Background: the electronics of a spraying drone sit in closed aluminium boxes. One delivery hose and one pump cable enter each of two boxes through a shared port, which has to be sealed.

Requirements:
- Port: a plain round hole, 28 mm in diameter, through a 12 mm wall.
- Hose 10 mm and cable 4.2 mm, side by side. The cable already has its plugs on, which do not pass a tight hole.
- Keep out rain, wash water and dust, and protect hose and cable from the port's edge.
- The hose may leave at a slant.
- Silicone sealant may be used on assembly.
- Resist farm chemicals and sunlight.
- 1,000 pieces a year.

The cable has its plugs on, so the seal has to open sideways. A soft disc can be slit with a knife, laid round hose and cable and pushed into the port. It is die-cut from 4 mm EPDM sheet, which stands up to weather and water-based farm chemicals. The oils and hydrocarbon solvents in some sprays swell it, so it does not fully meet the need to resist farm chemicals. The sheet must change to a soft grade of FKM rubber, also 4 mm, which stands up to these oils and solvents and to sunlight, and is cut with the same die. A steel-rule die is cheap enough for 1,000 a year, where a moulded grommet would need a tool.

The disc is 28.6 mm across for the 28 mm port. That 0.6 mm of squeeze is twice what a die-cut edge strays, so even a small one stays tight.

The hole is round, 12.5 mm, with a rim 39 mm long. A tape drawn round hose and cable together measures about 38 mm, so the rubber can follow their shape. Silicone closes the slit and the corners between the lines. At 4 mm the disc is still soft enough to let the hose lean.

The model, in CadQuery:

```python
"""Pump bung."""

import cadquery as cq

RAIL_PORT_D = 28
RUBBER_PRESS = 0.6  # on the diameter, twice what a die-cut rim strays
BUNG_T = 4


def bung(bore, seat):
    # it is slit with a knife, laid round its bundle and sealed with neutral silicone
    return (
        cq.Workplane("XY")
        .circle((seat + RUBBER_PRESS) / 2)
        .circle(bore / 2)
        .extrude(BUNG_T)
    )


def make_pump_bung():
    return bung(12.5, seat=RAIL_PORT_D)


result = make_pump_bung()
```
